This clear cover protects a position indicator on top of a switch box in a plant, where tools may knock it and hoses wet it (IP65, -20 to 80 °C). From the box's top face, the fixed mask beneath it is part of a sphere of 29.8 mm radius centred 6.5 mm below that face, and the cover has to hold the mask down. The face has a groove from 61 to 65 mm diameter, 1.1 mm deep, with a 61 x 1.5 mm O-ring in it, and four M3 threads at ±27 mm both ways from the axis; there are 60 mm of free height above it, and 3,000 covers are needed a year.

It has to be clear and take knocks, which points to polycarbonate; acrylic is as clear but cracks sooner. The shape is injection moulded in one piece.

The shell has an inner radius of 30 mm, 0.2 mm over the mask, so it keeps the mask on its seat without pressing on it. With a 2 mm wall it rises 25.5 mm. Its centre lies below the face, so it narrows all the way up and leaves the mould freely.

A flange of 67 mm diameter and 4 mm height covers the groove and presses the O-ring flat. Four ears carry the screws outside the seal, so their holes cannot let water in. Each ear is 6 mm high with a recess 3 mm deep, which sinks the screw head and leaves 3 mm of plastic under it.

The part in CadQuery (millimetres):

```python
"""Dome."""

from math import radians, sqrt, tan
import cadquery as cq

CLEAR = {3: 3.6, 5: 5.5, 6: 6.6, 8: 9}
DRAFT = 1.5
ROOF_R = 34
DOME_R, DOME_DROP, DOME_WALL, DOME_RIM, EAR_R, EAR_H, EAR_SEAT = 32, 6.5, 2, 4, 5.5, 6, 3
EARS = [(x, y) for x in (-27, 27) for y in (-27, 27)]


def leg(hypotenuse, side):
    return sqrt(hypotenuse ** 2 - side ** 2)


def vault(r):
    """A cap of a sphere about the dome's centre, standing on z = 0."""
    return (
        cq.Workplane("XZ")
        .lineTo(leg(r, DOME_DROP), 0)
        .radiusArc((0, r - DOME_DROP), -r)
        .close()
        .revolve(360, (0, 0, 0), (0, 1, 0))
    )


rim = (
    cq.Workplane("XZ")
    .lineTo(ROOF_R - 0.5, 0)
    .lineTo(ROOF_R - 0.6, DOME_RIM - 1)
    .radiusArc((ROOF_R - 1.6, DOME_RIM), -1.1)
    .lineTo(0, DOME_RIM)
    .close()
    .revolve(360, (0, 0, 0), (0, 1, 0))
)

seats = (
    cq.Workplane("XY")
    .polarArray(ROOF_R, 45, 360, 4)
    .rect(8, 8)
    .extrude(EAR_SEAT, taper=DRAFT)
)

# A drafted boss with radius r at its tip
r = EAR_R - 0.2
boss = cq.Solid.makeCone(r + EAR_H * tan(radians(2)), r, EAR_H)
ears = cq.Workplane("XY").pushPoints(EARS).eachpoint(lambda loc: boss.moved(loc), True)

result = (
    vault(DOME_R)
    .union(rim)
    .union(seats)
    .union(ears)
    .copyWorkplane(cq.Workplane("XY", origin=(0, 0, EAR_H)))
    .pushPoints(EARS)
    .cboreHole(CLEAR[3], 2 * 3.3, EAR_H - EAR_SEAT)
    .cut(vault(DOME_R - DOME_WALL))
)
```
